A springy post stands outside each end of a thin-walled wooden box, and its tack pulls on the wall. The wall's grain runs horizontally, so it splits easily when bent up and down. I want a backing piece inside that spreads the pull.

Heights are from the box's foot. The wall's inside is hollow, with a 27.4 mm radius. The 1.4 mm tack comes through at 24 and is peened over a 6 mm washer on your part. The bottom board ends at 6; a notch in the wall starts at 58.

The post also has a tongue, 8 mm wide, hanging inside the wall down to 54, with 3.2 mm between it and the wall. It must travel at least 1.2 mm, then stop against your part with up to 85 N. The tack pulls with about 60 N. Two per box, 600 a year, near dry food.

The wall is weak in the upright direction, so the cleat's grain runs upright: a maple strip 50 mm long and 12 mm wide. It reaches from 7 to 57 mm, clearing the bottom board and the notch by 1 mm each. That also puts 3 mm of it behind the tongue.

At 1.8 mm thick it leaves the tongue 3.2 − 1.8 = 1.4 mm of travel, a little over the 1.2 mm needed.

The back is rounded to 27.4 mm so that it lies in the wall's hollow and loads it over the full width; the long edges thin to about 1.1 mm. The inner face stays flat for the washer. The piece is routed from thin board, with 2 mm corner radii. Its 1.4 mm hole is drilled together with post and wall, and the wood stays bare for food.

The model, in CadQuery:

```python
"""Cleat."""

import cadquery as cq

END_R = 29
WALL_T = 1.6
TACK_D = 1.4
POST_TACK_Z = 24  # above the box's foot; the post bends above this tack
CLEAT_Z, CLEAT_L, CLEAT_W, CLEAT_T, CLEAT_R = 7, 50, 12, 1.8, 2
INSIDE_R = END_R - WALL_T


def cleat_outline():
    """The tack is at the origin, and x points up the wall."""
    return (
        cq.Sketch()
        .push([(CLEAT_Z + CLEAT_L / 2 - POST_TACK_Z, 0)])
        .rect(CLEAT_L, CLEAT_W)
        .reset()
        .vertices()
        .fillet(CLEAT_R)
    )


cleat = (
    cq.Workplane("XY")
    .placeSketch(cleat_outline())
    .extrude(CLEAT_T + 1)
    .faces("<Z")
    .workplane(origin=(0, 0, 0))
    .hole(TACK_D)
)

# its back lies in the hollow of the wall
hollow = (
    cq.Workplane("YZ")
    .center(0, CLEAT_T - INSIDE_R)
    .circle(INSIDE_R)
    .extrude(CLEAT_L, both=True)
)

result = cleat.intersect(hollow)
```
